Two rudders are linked by a tube that slides from side to side. At each end of the tube this part carries the steel sleeve that works in the tiller's slot.

- The tube is aluminium, 7.94 mm outside with a 0.7 mm wall. It ends 10 mm short of the sleeve's axis.
- The sleeve stands upright: 5 mm outside, 3.9 mm tall, bore for an M3 screw from above. Its foot is 4 mm above the tube's axis.
- The tiller passes over this part, with its underside 4.4 mm above the tube's axis.
- One end may take the whole push of the drive, 36 N along the tube. With the rudder hard over at 36 degrees the slot adds 26 N across it.
- The sleeve's screw gets undone whenever the tube or a tiller comes off.
- Outdoors, wet. Two needed a year.

It's a plug for the tube with a small head that carries a thread. I print it in PA12, which is light and doesn't corrode against the aluminium.

The spigot is 15 mm long and 6.29 mm in diameter. In the tube's 6.54 mm bore that leaves a film of glue all round, and its end is chamfered. The worst place is the spigot's root, 10 mm from the sleeve: 26 N across and 36 N acting 6 mm above the axis make about 0.34 N·m, or 14 MPa. PA12 stands about three times that.

The head is 10 mm wide, 8 mm thick and rounded about the sleeve's axis. Its top is 0.4 mm below the tiller. A thread cut in nylon would wear with each removal, so the head has a 4 mm hole, 6 mm deep, for a brass M3 insert, with 3 mm of nylon round it.

The model, in OpenSCAD:

```openscad
// Bar end. The origin lies on the bar's axis under the sleeve; the spigot points to -X.

$fn = 96;

HULL_X = 240;
BAR_D = 7.938;
BAR_WALL = 0.7;
BAR_L = 460;
BAR_END_H = 8;
M3_INSERT = 4;
BOND_FIT = 0.25;
eps = 0.01;

neck = HULL_X - BAR_L / 2;

// Round spigot along +Z with a chamfered tip; its root reaches eps below z = 0.
module spigot(d, length, chamfer) {
    r = d / 2;
    rotate_extrude()
        polygon([
            [0, -eps],
            [r, -eps],
            [r, length - chamfer],
            [r - chamfer, length],
            [0, length]
        ]);
}

// Blind hole from z = 0 down.
module bore(d, depth) {
    translate([0, 0, -depth])
        cylinder(d = d, h = depth + eps);
}

difference() {
    union() {
        translate([-neck, 0, 0])
            rotate([0, -90, 0])
                spigot(BAR_D - 2 * BAR_WALL - BOND_FIT, 15, 0.5);
        linear_extrude(BAR_END_H, center = true) {
            circle(5);
            translate([-neck, -5])
                square([neck, 10]);
        }
    }
    translate([0, 0, BAR_END_H / 2])
        bore(M3_INSERT, 6);
}
```
